- Job: an upright in the welded frame of a floor-standing machine cabinet, indoors.
- Datum: top face of the cabinet floor, z = 0. The underside of the deck is at z = 618.06 mm.
- The post stands on the floor.
- Horizontal members, 31.75 mm square, butt on two or three of its faces. Their centres are at z = 15.9 and z = 602.2 mm.
- A 1.52 mm side skin lies flat against its outer face.
- Load: 2500 N downward. This is half the weight of a 250 kg machine, doubled for a bump while rolling, all on one post.
- Needed: 900 a year.

The post needs flat faces at right angles for the members and the skin, and very little strength. Square tube gives the faces as bought. I take S235 tube, 31.75 mm square with a 2 mm wall, so that the members meet it edge to edge and one size of stock serves the joint.

The section has about 231 mm², so 2500 N makes 11 MPa. As a pinned column 618 mm long it has a buckling load near 180 kN, so it would yield first, at 231 x 235 = 54 kN. A thinner wall would also carry the load, but 2 mm is easier to weld without burning through.

Sawing square to 618.06 mm is the only operation. There are no holes or notches: everything is located by the welding fixture and joined on the faces. The length fills the space from floor to deck. Coating follows once the cabinet is welded.

The part in FreeCAD (millimetres):

```python
"""Frame post."""

import FreeCAD as App
import Part
from FreeCAD import Vector

FLOOR_T = 1.9
DECK_T = 3.04
TUBE = 31.75
TUBE_WALL = 2
TUBE_R = 3
CAB_Z0, CAB_Z1 = 85, 708
WALL_Z0, WALL_Z1 = CAB_Z0 + FLOOR_T, CAB_Z1 - DECK_T
length = WALL_Z1 - WALL_Z0
size = TUBE


def rounded_bar(side, radius):
    bar = Part.makeBox(side, side, length, Vector(-side / 2, -side / 2, 0))
    upright = [e for e in bar.Edges if abs(e.CenterOfMass.z - length / 2) < 1e-6]
    return bar.makeFillet(radius, upright)


tube = rounded_bar(size, TUBE_R).cut(rounded_bar(size - 2 * TUBE_WALL, TUBE_R - TUBE_WALL))

result = tube
Part.show(result)
```
